- Gives screws a hold in the foam hull of a toy quadcopter, which cannot take a thread itself.
- Datum: top face of the central frame, at the anchor's middle.
- Below: a 1.6 mm plate with a 3.3 mm locating hole, and a 2.2 mm hole 4 mm to each side of it. Thread-forming 2 mm screws, 8 mm long, come up from underneath.
- Around and above: a foam keel 14 mm wide at the plate; its inner end is 11 mm from the middle. The anchor goes in from below.
- Load: half the hull's inertia in a hard landing, about 5 N in any direction.
- 40,000 a year; moulds without slides.

Foam is weak, so the load has to spread over glue area. An oblong plug, 5.6 x 13.6 mm and 18 mm high, offers about 600 mm² of side wall; 5 N over that is under 0.01 MPa. The oblong also resists turning while the screws are driven, and leaves about 4 mm of foam beside it.

ABS bonds well and takes the screws. They reach 6.4 mm past the plate, so the 1.6 mm pilot holes are 7.5 mm deep.

A solid plug would sink as it cools. The upper part is therefore hollow with walls of 1.0 to 1.3 mm, and a deeper core goes down between the screws. A 3 mm peg under the foot finds the locating hole before the screws start. The sides taper by 1 degree, which helps the plug into its pocket and out of the mould.

CAD program (FreeCAD, mm):

```python
"""Hull anchor. An oblong plug that is glued into a blind pocket of the keel from below; a peg sets it on the hub"""

import math
import FreeCAD as App
import Part
from FreeCAD import Vector

DRAFT = 1.5
ANCHOR_PITCH = 8
ANCHOR_W, ANCHOR_H, ANCHOR_FLOOR, ANCHOR_PEG = 5.6, 18, 7.5, (3, 2.4)
PILOT = 1.6
POD_WALL = 1.2


def slope(degrees):
    return math.tan(math.radians(degrees))


def posts(spots, d, z0, z1, draft=0.0):
    """Bosses, pegs or holes of diameter d at z0, which narrow toward z1 by the draft."""
    high, axis = abs(z1 - z0), Vector(0, 0, z1 - z0)
    bases = [Vector(x, y, z0) for x, y in spots]
    return [Part.makeCone(d / 2, d / 2 - high * slope(draft), high, p, axis) if draft else Part.makeCylinder(d / 2, high, p, axis) for p in bases]


def slot_wire(r, z):
    """An oblong along y with end radius r, at height z."""
    y = ANCHOR_PITCH / 2
    return Part.Wire([
        Part.LineSegment(Vector(r, -y, z), Vector(r, y, z)).toShape(),
        Part.Arc(Vector(r, y, z), Vector(0, y + r, z), Vector(-r, y, z)).toShape(),
        Part.LineSegment(Vector(-r, y, z), Vector(-r, -y, z)).toShape(),
        Part.Arc(Vector(-r, -y, z), Vector(0, -y - r, z), Vector(r, -y, z)).toShape(),
    ])


def slot_solid(width, z0, z1, taper):
    """An oblong of the given width at z0, which narrows toward z1 by the taper."""
    r = width / 2
    return Part.makeLoft([slot_wire(r, z0), slot_wire(r - abs(z1 - z0) * slope(taper), z1)], True, True)


def anchor_form(grow):
    return slot_solid(ANCHOR_W + 2 * grow, 0, ANCHOR_H + grow, 1)


def anchor_cores():
    """The hollow in the anchor's upper part, and a deeper one between its screws."""
    core = ANCHOR_W - 2 * POD_WALL - 2 * ANCHOR_H * slope(1)
    cores = slot_solid(core + 0.4, ANCHOR_H, ANCHOR_FLOOR, 0.7)
    return cores.multiFuse(posts([(0, 0)], core, ANCHOR_FLOOR, POD_WALL, 1))


def anchor_pilots():
    return posts([(0, side * ANCHOR_PITCH / 2) for side in (-1, 1)], PILOT, 0, ANCHOR_FLOOR)


anchor = anchor_form(0)
anchor = anchor.multiFuse(posts([(0, 0)], ANCHOR_PEG[0], 0, -ANCHOR_PEG[1], 2 * DRAFT))
anchor = anchor.cut(anchor_cores())
for pilot in anchor_pilots():
    anchor = anchor.cut(pilot)

result = anchor.removeSplitter()
Part.show(result)
```
